Three live busbars run upright in a column of moulded barriers, each 236 mm wide and 300 mm high. Front and rear barriers are the same moulding, so the rear ones also have contact openings, 26 x 24 mm, that nobody needs. Cover these from behind.

Six barriers stand on each other, and one cover should serve three. Measure up from the foot of the lowest of the three, and sideways from the middle bar. In each barrier:

- openings at 0 and ±80 mm, 240 mm up;
- M5 screws, which clamp the whole stack, at ±108 mm, 80 and 180 mm up;
- slots of 13 x 42 mm at ±40 mm, centred 246 mm up. In the lower three barriers, wedges 8 mm thick on the plugged-in starters pass through these and stand 14 mm out behind.

A cable bracket begins 124 mm to the right. The bars are at 380 V, and arcs or dirt must not make the surface conduct. Two per cabinet, 800 a year.

A flat sheet is enough here, since the barriers' outer faces are flat and their screws already run through to the back. It is 3 mm GPO-3, a glass polyester laminate that resists tracking. The outline is routed, because a laser would leave a burnt edge along which current could creep.

The sheet is 236 mm wide, like the barriers, and 899 mm long. That is 1 mm less than three of them, so two covers fit above each other without fighting over tolerance.

Twelve 5.5 mm holes take the M5 screws that clamp the barriers, so the cover needs no fixings of its own.

The contact openings are covered, but the six wedge slots are repeated at the barriers' size of 13 x 42 mm. A closed sheet would stop the starters 14 mm short of home. The slots leave the 8 mm wedges 2.5 mm at each side. In the upper position they do nothing; they are there so that one part serves both places.

The model, in build123d:

```python
"""Barrier cover. Closes the ports (contact openings) of three rear barriers."""

from build123d import *

CLEAR = {3: 3.4, 4: 4.5, 5: 5.5, 6: 6.6, 8: 9, 10: 11, 12: 13.5}  # clearance holes, ISO 273
PHASE = 80
BARRIER_W = 236
BARRIER_L = 300
BARRIER_PORT = 240
BARRIER_BOLTS = [(x, y) for x in (-108, 108) for y in (80, 180)]
COVERED = 3  # barriers under one rear cover
LAMINATE_T = 3  # thickness of the sheet
STAB_BASE_Z = (-12, 8.2)
WEDGE_T = 8
WEDGE_TOP = 24
STAB_FIX_XS = (-PHASE / 2, PHASE / 2)
CUT = Mode.SUBTRACT


def holes(d, points, axis="z", reach=4):
    """Holes along an axis, which reach so far to each side of their points."""
    with Locations(*points):
        Cylinder(d / 2, 2 * reach, rotation={"x": (0, 90, 0), "y": (90, 0, 0), "z": (0, 0, 0)}[axis], mode=CUT)


def prism(sketch, z0, z1, mode=Mode.ADD, draft=0):
    """A sketch extruded from z0 to z1; with draft it narrows on the way."""
    extrude(Pos(0, 0, z0) * sketch, amount=z1 - z0, taper=draft, mode=mode)


def oblong(w, h, r=0, at=((0, 0),)):
    with BuildSketch() as outline:
        with Locations(*at):
            RectangleRounded(w, h, r) if r else Rectangle(w, h)
    return outline.sketch


def wedge_slots(levels):
    return oblong(WEDGE_T + 5, WEDGE_TOP - STAB_BASE_Z[0] + 6, 3.5, [(x, y + (WEDGE_TOP + STAB_BASE_Z[0]) / 2) for x in STAB_FIX_XS for y in levels])


feet, length = [k * BARRIER_L for k in range(COVERED)], COVERED * BARRIER_L
with BuildPart() as cover:
    prism(oblong(BARRIER_W, length - 1, 2, [(0, length / 2)]), 0, LAMINATE_T)
    holes(CLEAR[5], [(x, foot + y) for foot in feet for x, y in BARRIER_BOLTS])
    prism(wedge_slots([foot + BARRIER_PORT for foot in feet]), 0, LAMINATE_T, CUT)

result = cover.part
```
